The last pinion of a servo's gear train runs loose and greased on a fixed 2.01 mm pin, between a bush face above it and another gear's end 6.3 mm below that face. Measured down from the bush, it carries a 2.0 mm thick steel wheel that starts at 0.1 mm and brings in 0.42 N m at stall, and it drives a hardened output gear of 42 teeth, module 0.4 and shift -0.45, whose teeth lie from 2.5 to 6.3 mm on a centre distance of 11.0 mm. On the other side, a 10.8 mm bell turns 9.0 mm away, up to 2.5 mm below the bush; the yearly need is 20,000.

An 11.0 mm centre distance at module 0.4 leaves 13 teeth for the pinion. A shift of +0.4 avoids undercut and thickens the roots; the tips then measure 6.3 mm and clear the bell by 0.44 mm.

At stall the teeth push with 0.42 / 0.0026 = 162 N, and the contact stress is about 1,600 MPa. That calls for 42CrMo4, turned and hobbed from bar, then hardened to 50 HRC.

The same teeth carry the wheel. Over the upper 2.0 mm they are turned down to 5.6 mm, which leaves a shoulder to press the wheel against and toothed flanks to take its torque. One hobbing pass cuts both ends.

The pinion is 6.1 mm long, with 0.1 mm of play at each end. Its 2.03 mm bore runs on the pin with 0.02 mm of clearance, and 1.2 mm of steel remains under the tooth roots.

CAD program (CadQuery, mm):

```python
"""Third pinion, drawn upside down: z = 0 is its upper end, 0.1 mm below the bush, and z runs down from there.

DECK and the constants that end in _Z are heights in the servo, up from its underside.
"""

import math
import cadquery as cq

DECK = 24.8
SHIFT, BACKLASH, PRESSURE = 0.4, 0.015, 20  # each tooth is thinned by the backlash
ROOT_FILLET = 0.4                           # in modules
THIRD_PINION = (0.4, 13, SHIFT)             # module, teeth, shift


def tip_d(gear):
    module, teeth, shift = gear
    return module * (teeth + 2 + 2 * shift)


def root_d(gear):
    module, teeth, shift = gear
    return module * (teeth - 2.5 + 2 * shift)


BORE = 2.03
BUSH_PROUD = 0.2
ROOF_BUSH_Z = 34.6
END_PLAY = 0.1                              # at each end of each gear
LARGE_STUB_MAJOR = 5.6
GEAR_EDGE = 0.1
FIRST_Z = DECK + BUSH_PROUD + END_PLAY
FIRST_PINION_L = 3.2
THIRD_Z = FIRST_Z + FIRST_PINION_L + END_PLAY
THIRD_FACE = 2
THIRD_WHEEL_Z = ROOF_BUSH_Z - END_PLAY - THIRD_FACE
THIRD_PINION_L = ROOF_BUSH_Z - END_PLAY - THIRD_Z


def polar(r, angle):
    return r * math.cos(angle), r * math.sin(angle)


def half_tooth(gear, r):
    """Half the angle that an involute tooth takes up at radius r."""
    module, teeth, shift = gear
    alpha = math.radians(PRESSURE)
    base = module * teeth / 2 * math.cos(alpha)
    at_r = math.acos(min(base / r, 1))
    thick = math.pi / 2 + 2 * shift * math.tan(alpha) - BACKLASH / module
    return thick / teeth + math.tan(alpha) - alpha - math.tan(at_r) + at_r


def gear_outline(gear):
    """A spur gear's outline, with a tooth on +x and a fillet at each root."""
    module, teeth, _ = gear
    tip, root, pitch = tip_d(gear) / 2, root_d(gear) / 2, 2 * math.pi / teeth
    round_r = ROOT_FILLET * module
    blend = root + round_r
    foot = max(blend, module * teeth / 2 * math.cos(math.radians(PRESSURE)))
    middle = (foot + tip) / 2
    at_foot, at_middle, at_tip = [half_tooth(gear, r) for r in (foot, middle, tip)]
    at_root = at_foot + round_r / blend
    # halfway round the root fillet
    reach = round_r * math.sqrt(0.5)
    fillet_r, at_fillet = blend - reach, at_foot + (round_r - reach) / blend

    outline = cq.Workplane("XY").moveTo(*polar(root, -at_root))
    for k in range(teeth):
        a = k * pitch
        outline = outline.threePointArc(polar(fillet_r, a - at_fillet), polar(blend, a - at_foot))
        if foot > blend:
            outline = outline.lineTo(*polar(foot, a - at_foot))
        outline = (
            outline
            .threePointArc(polar(middle, a - at_middle), polar(tip, a - at_tip))
            .threePointArc(polar(tip, a), polar(tip, a + at_tip))
            .threePointArc(polar(middle, a + at_middle), polar(foot, a + at_foot))
        )
        if foot > blend:
            outline = outline.lineTo(*polar(blend, a + at_foot))
        outline = (
            outline
            .threePointArc(polar(fillet_r, a + at_fillet), polar(root, a + at_root))
            .threePointArc(polar(root, a + pitch / 2), polar(root, a + pitch - at_root))
        )
    return outline.close()


def half_section(points):
    """(diameter, z) points as an outline to revolve about the upright axis."""
    return cq.Workplane("XZ").polyline([(d / 2, z) for d, z in points]).close()


def pinion_blank(gear, stub_major, length, stub_l):
    """(diameter, z) round a pinion's blank, with the stub for its wheel at z = 0."""
    e, tip = GEAR_EDGE, tip_d(gear)
    return [(stub_major - 2 * e, 0), (stub_major, e), (stub_major, stub_l), (tip, stub_l), (tip, length - e), (tip - 2 * e, length)]


def chamfered_bore(d, length):
    """(diameter, z) down a bore with a lead-in at each end."""
    return [(d + 2 * GEAR_EDGE, length), (d, length - GEAR_EDGE), (d, GEAR_EDGE), (d + 2 * GEAR_EDGE, 0)]


THIRD_STUB_L = THIRD_Z + THIRD_PINION_L - THIRD_WHEEL_Z
gear = THIRD_PINION
length = THIRD_PINION_L
stub_l = THIRD_STUB_L

blank = half_section(
    [*pinion_blank(gear, LARGE_STUB_MAJOR, length, stub_l), *chamfered_bore(BORE, length)]
).revolve(360, (0, 0), (0, 1))

result = gear_outline(gear).extrude(length).intersect(blank)
```
